The vise body guides the moving parts and returns the clamping force. Datum: turning axis, underside; +X towards the fixed jaw.

- Screw axis: Z 41. Journal 24.96 mm; 42.5 mm between thrust faces at X -233.5 and -191. Bearing 43 × 11 inside, collar 40 × 15 outside.
- Nut: 160 long, rear face X -171 to -11; 53.9 wide above, shoulders 75 wide pulling up at Z 56, keel down to Z 19.
- Jaws: 146 wide, seated at Z 76. Movable: tongue 52.8 × 8. Fixed: X 98 to 150, key 12 × 8 at X 128, two M12 × 70 screws from below at X 110, Y ±60.
- Below: pivot 29.9 × 13; scale at radius 110; M16 bolts at Y ±92, 15 mm grip, 30 mm washers; 18 mm table keys when used alone.

Loads: 48 kN screw thrust, 36 kN pinching the rails. Coolant, chips. 3,000 yearly.

A long hollow bed with a boss at one end calls for a cored sand casting. GJL-300 is stiff enough and wears well once the rails are induction hardened and ground.

The rails are 20 mm thick, from Z 56 to 76, with a 54 mm gap that guides the nut with 0.1 mm of play. Below them the channel is 86 mm wide, with its floor at Z 14, clear of the keel. The lips the nut pulls against stand 1 mm proud of the cast roof, so only they need machining.

Both thrust faces open upward to a cutter, so they are milled with the body on its underside. The bore between them is 25 mm.

Windows beside the boss let chips be washed out. A rim round the flange collects coolant and drains it beside the ears. The ears have open 18 mm slots, and crossed keyways underneath take the table keys in either direction.

CAD program (FreeCAD, mm):

```python
"""Body."""

import FreeCAD as App
import Part
from FreeCAD import Vector
from math import radians, sin, tan

SLOT_W = 18
SCALE_TOP_R = 110
TICK_D, TICK_DEPTH = 1.191, 0.2  # milled ticks are wider than rolled ones
BOLT_R = 92
PIVOT_D = 30
KEYWAY_W, KEYWAY_DEPTH = 18, 5  # for T-slot 18, ISO 299
WIDTH, FRONT, BACK, RAIL_H, FRONT_R, BACK_R = 146, -235, 150, 76, 14, 3
FLANGE_W, FLANGE_FRONT, FLANGE_BACK, FLANGE_FRONT_R, FLANGE_BACK_R = 204, -260, 174, 32, 14
TROUGH_H, RIM_H, RIM_W, DRAIN_X, DRAIN_SLOPE = 9, 16, 7, 47, 10
EAR_H, EAR_ROOT_W, EAR_TAPER, PAD_W, PAD_H, SEAT_D, SEAT_DEPTH = 17, 86, 30, 58, 13, 31, 2
INDEX_R, INDEX_ANGLE, INDEX_H, INDEX_PAD_W, INDEX_PAD_H = SCALE_TOP_R + 0.5, 10, 6, 14, 8  # the scale is read against a mark on a milled pad
KEY_HOLES = [(-215, 0), (135, 0), (0, -58), (0, 58)]  # for the table keys, when the body is used without its base
GAP, GAP_FLOOR, LIP_H = 54, 60, 56
CHANNEL_W, CHANNEL_FLOOR, CHANNEL_ROOF, CHANNEL_R, LIPS_W = 86, 14, 57, 7, 72
BOSS_END, BOSS_W, CROWN_R, CROWN_TOP, RUN_OUT_L, RUN_OUT_H = -171, 66, 22, 70.5, 18, 60
WINDOW_X, WINDOW_Z, WINDOW_SLANT = (-205, -135), (20, 41), 9
AXIS_H, JOURNAL_D, COLLAR_SEAT_X, BEARING_SEAT_X = 41, 25, -233.5, -191
SEAT_FOOT, SEAT_R = 17, 6.35  # both thrust faces of the boss are milled from above, while the body lies on its underside
WALL_DRAFT = 1
DRAFT = 2
CAST_R = 3
KEY_X = 128
KEY_W = 12
KEY_H = 8
KEY_SCREW_PITCH = 100
JAW_BOLT_X = 110
JAW_BOLT_PITCH = 120
JAW_BOLT_HOLE = 13.5
JAW_BOLT_COUNTERBORE = 20
JAW_BOLT_SEAT = 21.5
TAP_HOLES = {4: (3.3, 8, 11), 6: (5, 14.5, 18), 10: (8.5, 20.5, 25), 12: (10.2, 16, 19)}  # core, thread depth, drilled depth
ORIGIN, X, Z = Vector(0, 0, 0), Vector(1, 0, 0), Vector(0, 0, 1)
ON_YZ = App.Rotation(Vector(1, 1, 1), 120)  # x to y, y to z, z to x
ON_XZ = App.Rotation(X, 90)  # y to z, z to -y


def level(shape, z):
    return [e for e in shape.Edges if abs(e.BoundBox.ZMin - z) + abs(e.BoundBox.ZMax - z) < 0.01]


def slope(angle):
    return tan(radians(angle))


def rounded(corners, inset=0, z=0):
    """A closed wire through (x, y, radius) corners, drawn inward by the inset."""
    points = [Vector(x, y, z) for x, y, radius in corners]
    bends = []
    for i, point in enumerate(points):
        back = (points[i - 1] - point).normalize()
        ahead = (points[(i + 1) % len(points)] - point).normalize()
        inward = (back + ahead).normalize()
        half = back.getAngle(ahead) / 2
        corner = point + inward * (inset / sin(half))
        radius = max(corners[i][2] - inset, 0)
        reach = radius / tan(half)
        bends.append((corner + back * reach, corner + inward * (radius / sin(half) - radius), corner + ahead * reach))
    edges = []
    for i, (start, middle, end) in enumerate(bends):
        last = bends[i - 1][2]
        if last.distanceToPoint(start) > 1e-6:
            edges.append(Part.LineSegment(last, start).toShape())
        if start.distanceToPoint(end) > 1e-6:
            edges.append(Part.Arc(start, middle, end).toShape())
    return Part.Wire(edges)


def prism(corners, length, place=ORIGIN, turn=App.Rotation()):
    solid = Part.Face(rounded(corners)).extrude(Vector(0, 0, length))
    solid.Placement = App.Placement(place, turn)
    return solid


def block(length, width, height, x=0, y=0, z=0):
    """A box that stands centred on a point."""
    return Part.makeBox(length, width, height, Vector(x - length / 2, y - width / 2, z))


def both_sides(shape, angle=90):
    """Two copies, opposite each other round the pivot."""
    return [shape.rotated(ORIGIN, Z, angle), shape.rotated(ORIGIN, Z, angle + 180)]


def turned(outline):
    """A solid of revolution from (radius, place along the axis) corners."""
    points = [Vector(r, 0, z) for r, z in outline]
    return Part.Face(Part.makePolygon(points + points[:1])).revolve(ORIGIN, Z, 360)


def drafted(plan, height, radius=0, angle=DRAFT):
    """A cast pad that narrows upward, with a rounded top edge."""
    pad = Part.makeLoft([rounded(plan), rounded(plan, height * slope(angle), height)], True, True)
    if radius:
        pad = pad.makeFillet(radius, level(pad, height))
    return pad


def sunk(plan, top, depth, radius=0, angle=DRAFT):
    """The same, downward from a height: a cast hollow."""
    return drafted(plan, depth, radius, angle).mirror(ORIGIN, Z).translated(Vector(0, 0, top))


def tapped(d):
    """The room of a blind tapped hole that runs down from its mouth."""
    core, thread, depth = TAP_HOLES[d]
    return turned([(0, 0), (d / 2, 0), (d / 2, -thread), (core / 2, -thread), (core / 2, -depth), (0, -depth - core / 2 * slope(20))])


def rounded_plan(front, back, width, front_r=0, back_r=0, grow=0):
    x0, x1, y = front - grow, back + grow, width / 2 + grow
    front_r, back_r = front_r + grow, back_r + grow
    return [(x0, -y, front_r), (x1, -y, back_r), (x1, y, back_r), (x0, y, front_r)]


def body_casting():
    """The outside of the body."""
    flange = (FLANGE_FRONT, FLANGE_BACK, FLANGE_W, FLANGE_FRONT_R, FLANGE_BACK_R)
    walls = rounded_plan(FRONT, BACK, WIDTH, FRONT_R, BACK_R, (RAIL_H - TROUGH_H) * slope(WALL_DRAFT))

    rim = drafted(rounded_plan(*flange), RIM_H)
    rim = rim.cut(sunk(rounded_plan(*flange, -RIM_W), RIM_H, RIM_H - TROUGH_H, CAST_R, 8))
    rim = rim.makeFillet(2, level(rim, RIM_H))
    # drains, on both sides of the ears
    drain = [(-DRAIN_X, TROUGH_H, 0), (DRAIN_X, TROUGH_H, 0), (DRAIN_X + DRAIN_SLOPE, RIM_H, 0), (-DRAIN_X - DRAIN_SLOPE, RIM_H, 0)]
    rim = rim.cut(prism(drain, 2 * FLANGE_W, Vector(0, FLANGE_W, 0), ON_XZ))

    ear_root, ear_l = WIDTH / 2 - 10, 58
    root_y = EAR_ROOT_W / 2 + 10 * slope(EAR_TAPER)
    tip_y = root_y - ear_l * slope(EAR_TAPER)
    ear = [(ear_root, -root_y, 0), (ear_root + ear_l, -tip_y, 0), (ear_root + ear_l, tip_y, 0), (ear_root, root_y, 0)]
    pad = rounded_plan(FLANGE_FRONT - 35, FLANGE_FRONT + 35, PAD_W)
    index_pad = rounded_plan(INDEX_R - CAST_R, INDEX_R + CAST_R, INDEX_PAD_W)

    raised = [drafted(walls, RAIL_H - TROUGH_H, angle=WALL_DRAFT)]
    raised += both_sides(drafted(ear, EAR_H - TROUGH_H, 2, 12))
    raised.append(drafted(pad, PAD_H - TROUGH_H, angle=40))
    body = block(-3 * FLANGE_FRONT, 2 * FLANGE_W, TROUGH_H)
    for shape in raised:
        body = body.fuse(shape.translated(Vector(0, 0, TROUGH_H))).removeSplitter()
    feet = [e for e in level(body, TROUGH_H)
            if abs(e.CenterOfMass.y) < FLANGE_W - 1 and abs(e.CenterOfMass.x) < -1.4 * FLANGE_FRONT]
    body = body.makeFillet(CAST_R, feet)

    # The round scale, and all that lies within the middle of the rim
    scale = Part.makeCone(SCALE_TOP_R, SCALE_TOP_R - 2 * RAIL_H * slope(DRAFT), 2 * RAIL_H)
    outline = scale.fuse(prism(rounded_plan(*flange, -RIM_W / 2), 2 * RAIL_H))
    body = body.common(outline).fuse(rim)
    for shape in both_sides(drafted(index_pad, INDEX_PAD_H), 90 + INDEX_ANGLE):
        body = body.fuse(shape)
    return body.removeSplitter()


def body_hollow():
    """Channel, gap and windows."""
    channel_y, lips_y, gap_y, top = CHANNEL_W / 2, LIPS_W / 2, GAP / 2, AXIS_H + RAIL_H
    channel = [
        (-channel_y, CHANNEL_FLOOR, CHANNEL_R),
        (channel_y, CHANNEL_FLOOR, CHANNEL_R),
        (channel_y, CHANNEL_ROOF, CHANNEL_R),
        (lips_y, CHANNEL_ROOF, 0),
        (lips_y, LIP_H, 0),  # the lips that the nut pulls against
        (gap_y, LIP_H, 0),
        (gap_y, top, 0),
        (-gap_y, top, 0),
        (-gap_y, LIP_H, 0),
        (-lips_y, LIP_H, 0),
        (-lips_y, CHANNEL_ROOF, 0),
        (-channel_y, CHANNEL_ROOF, CHANNEL_R),
    ]
    hollow = prism(channel, BACK + 10 - BOSS_END, Vector(BOSS_END, 0, 0), ON_YZ)
    # run-out for the lips' cutter
    run_out = [(-channel_y, AXIS_H, 0), (channel_y, AXIS_H, 0), (channel_y, RUN_OUT_H, CHANNEL_R), (-channel_y, RUN_OUT_H, CHANNEL_R)]
    parts = [prism(run_out, RUN_OUT_L, Vector(BOSS_END, 0, 0), ON_YZ)]
    boss_l = BOSS_END - (FRONT - 5)
    crown = Part.makeCylinder(CROWN_R, boss_l)
    crown.Placement = App.Placement(Vector(FRONT - 5, 0, CROWN_TOP - CROWN_R), ON_YZ)
    parts.append(block(boss_l, GAP, top - GAP_FLOOR, BOSS_END - boss_l / 2, 0, GAP_FLOOR).cut(crown))
    # room for the thrust bearing
    parts.append(prism(rounded_plan(BEARING_SEAT_X, 2 * BOSS_END - BEARING_SEAT_X, GAP, SEAT_R, SEAT_R), RAIL_H, Vector(0, 0, SEAT_FOOT)))
    (x0, x1), (z0, z1) = WINDOW_X, WINDOW_Z
    window = [(x0, z0, 7), (x1, z0, 7), (x1, z1, 7), (x0 + WINDOW_SLANT, z1, 7)]
    for y in (-BOSS_W / 2, WIDTH / 2 + 5):
        parts.append(prism(window, WIDTH / 2 + 5 - BOSS_W / 2, Vector(0, y, 0), ON_XZ))
    for part in parts:
        hollow = hollow.fuse(part)
    return hollow.removeSplitter()


def make_body():
    cuts = [body_hollow()]
    # Collar seat and screw bore
    cuts.append(prism(rounded_plan(COLLAR_SEAT_X - 2 * SEAT_R, COLLAR_SEAT_X, GAP, SEAT_R, SEAT_R), RAIL_H, Vector(0, 0, SEAT_FOOT)))
    cuts.append(Part.makeCylinder(JOURNAL_D / 2, BEARING_SEAT_X - COLLAR_SEAT_X, Vector(COLLAR_SEAT_X, 0, AXIS_H), X))
    # Keyways along the screw and in line with the ears, pivot bore and jaw bolts
    cuts.append(block(-2 * FLANGE_FRONT + 2, KEYWAY_W, KEYWAY_DEPTH))
    cuts.append(block(KEYWAY_W, 2 * BOLT_R, KEYWAY_DEPTH))
    for x, y in KEY_HOLES:
        cuts.append(tapped(6).rotated(ORIGIN, X, 180).translated(Vector(x, y, KEYWAY_DEPTH)))
    cuts.append(Part.makeCylinder(PIVOT_D / 2, CHANNEL_FLOOR))
    for side in (-1, 1):
        place = Vector(JAW_BOLT_X, side * JAW_BOLT_PITCH / 2, 0)
        cuts.append(Part.makeCylinder(JAW_BOLT_COUNTERBORE / 2, JAW_BOLT_SEAT, place))
        cuts.append(Part.makeCylinder(JAW_BOLT_HOLE / 2, 2 * RAIL_H, place))
    # Slot for the jaw key
    cuts.append(block(KEY_W, WIDTH + 2, KEY_H, KEY_X, 0, RAIL_H - KEY_H / 2))
    for side in (-1, 1):
        cuts.append(tapped(4).translated(Vector(KEY_X, side * KEY_SCREW_PITCH / 2, RAIL_H - KEY_H / 2)))
    # Ears: bolt slots, washer seats, index mark
    r = SLOT_W / 2
    start, end = Vector(BOLT_R, r, 0), Vector(BOLT_R, -r, 0)
    sides = Part.makePolygon([end, Vector(BOLT_R + 40, -r, 0), Vector(BOLT_R + 40, r, 0), start])
    slot = Part.Wire([Part.Arc(start, Vector(BOLT_R - r, 0, 0), end).toShape()] + sides.Edges)
    cuts += both_sides(Part.Face(slot).extrude(Vector(0, 0, EAR_H)))
    cuts += both_sides(Part.makeCylinder(SEAT_D / 2, EAR_H, Vector(BOLT_R, 0, EAR_H - SEAT_DEPTH)))
    cuts += both_sides(block(2 * CAST_R, 2 * INDEX_PAD_W, EAR_H, INDEX_R + CAST_R), 90 + INDEX_ANGLE)
    cuts += both_sides(Part.makeCylinder(TICK_D / 2, INDEX_H, Vector(INDEX_R + TICK_D / 2 - TICK_DEPTH, 0, 0)), 90 + INDEX_ANGLE)

    body = body_casting()
    for shape in cuts:
        body = body.cut(shape)
    return body.removeSplitter()


result = make_body()
Part.show(result)
```
